The front half of a sprue picker's gripper, bolted to its air cylinder. A wedge comes forward out of the cylinder and spreads the tails of two fingers, which closes their jaws. X counts forward from the cylinder's face, Z from the axis.

Neighbours:
- cylinder face 26 x 34 mm, M3 threads at Z ±13.5, 4.5 mm to one side of the axis;
- rod gland with a collar 21.9 across that stands 2 mm out of the face;
- wedge 14.4 mm across, 14.3 mm of travel;
- two fingers 16 mm wide on 4 mm pins at X 49, Z ±7, opening 22 degrees each; their rollers reach back to X 31.6;
- a side plate that closes one side and holds the pins' other ends, with four M3 screws.

Each pin carries up to 470 N. The gripper rides at the end of a fast arm, so it should be light. 300 a year.

The fingers, with their rollers, slide onto the pins from the side, so the body is open there and the side plate closes it. Everything can then be milled in 6061 from that side and from both ends.

The rear 31 mm is a solid block and ends just behind the rollers. It has a 14.5 mm bore that lets the body slide on over the wedge with 0.1 mm play, and a recess 22 across and 2 deep that traps the gland's collar against the cylinder. The bore does not guide the wedge at work: it is fully round only up to X 12, and the wedge's 14.4 mm part starts at X 14.3 with the jaws open and moves forward from there. The gland guides the wedge by its 8 mm rod. Two M3 screws run through the block from the front, their heads sunk 7 mm so the fingers clear them. A 17 mm wide slot lets the wedge out towards the rollers.

Ahead of the block only a 4.9 mm wall remains, with the pins pressed into it. It shares each pin's load with the side plate: 235 N on 4 x 4.9 mm is 12 MPa. The finger space is 16.2 mm wide for 16 mm fingers. The front corners are cut away to save mass and pass into tight moulds.

The model, in CadQuery:

```python
"""Gripper body."""

import math
import cadquery as cq

SIDES = (-1, 1)
PITCH = {3: 0.5, 4: 0.7, 5: 0.8, 6: 1, 8: 1.25, 10: 1.5, 12: 1.75}
CLEAR = {3: 3.4, 4: 4.5, 5: 5.5, 6: 6.6, 8: 9}
COUNTERBORE = {3: 6, 4: 7.5, 5: 9, 6: 11, 8: 14}
PRESS = 0.02
GRIP_W = 26
GLAND_COLLAR = (21.9, 2)
BODY_L, BODY_H, BODY_BLOCK, BODY_NOSE = 57, 38, 31, (10, 9)
BODY_SCREWS = [(4.5, 13.5 * s) for s in SIDES]
CHEEK_SCREWS = [(x, 15 * s) for x in (15, 27) for s in SIDES]
JAW_PIVOT = (49, 7)
JAW_PIN = 4
JAW_W = 16
WEDGE_D = 14.4


def tan(degrees):
    return math.tan(math.radians(degrees))


JAW_SLOT = JAW_W + 0.2


def across(width, middle=0):
    return middle - width / 2, middle + width / 2


def tapped(body, spots, d, depth):
    """Blind threads, drilled three pitches deeper."""
    core = round(d - PITCH[d] + 0.01, 1)
    drilled = depth + 3 * PITCH[d]
    thread = (
        cq.Workplane("XY")
        .polyline([
            (0, 0),
            (d / 2, 0),
            (d / 2, depth),
            (core / 2, depth),
            (core / 2, drilled),
            (0, drilled + core / 2 / tan(59)),
        ])
        .close()
        .revolve(360, (0, 0), (0, 1))
    )
    for at in spots:
        body = body.cut(thread.translate(at))
    return body


def gripper_outline():
    (low, high), (along, down) = across(BODY_H), BODY_NOSE
    return [(0, low), (BODY_L - along, low), (BODY_L, low + down), (BODY_L, high - down), (BODY_L - along, high), (0, high)]


near, far = across(JAW_SLOT)

body = (
    cq.Workplane("XZ")
    .polyline(gripper_outline())
    .close()
    .extrude(GRIP_W / 2, both=True)
    .edges("|Y")
    .edges("not <X")
    .fillet(3)
)
body = body.cut(
    cq.Workplane("XY", origin=(GLAND_COLLAR[1] + 1, near - GRIP_W, 0))
    .box(BODY_L, GRIP_W, BODY_H, centered=(False, False, True))
)
body = body.cut(
    cq.Workplane("XY", origin=(BODY_BLOCK, 0, 0))
    .box(BODY_L, JAW_SLOT, BODY_H, centered=(False, True, True))
)
body = body.cut(
    cq.Workplane("XY", origin=(12, 0, 0))
    .box(BODY_L - 12, JAW_SLOT, WEDGE_D + 2.6, centered=(False, True, True))
    .edges("|Y")
    .fillet(5.5)
)
body = body.cut(cq.Workplane("YZ").circle((WEDGE_D + 0.1) / 2).extrude(18))
body = body.cut(cq.Workplane("YZ").circle((GLAND_COLLAR[0] + 0.1) / 2).extrude(GLAND_COLLAR[1]))
body = (
    body.copyWorkplane(cq.Workplane("YZ", origin=(BODY_BLOCK, 0, 0)))
    .pushPoints(BODY_SCREWS)
    .cboreHole(CLEAR[3], COUNTERBORE[3], 7)
)
body = tapped(body, [(x, near, z) for x, z in CHEEK_SCREWS], 3, 6.5)
body = (
    body.copyWorkplane(cq.Workplane("XZ", origin=(0, far, 0)))
    .pushPoints([(JAW_PIVOT[0], s * JAW_PIVOT[1]) for s in SIDES])
    .hole(JAW_PIN - PRESS, GRIP_W)
)

result = body
```
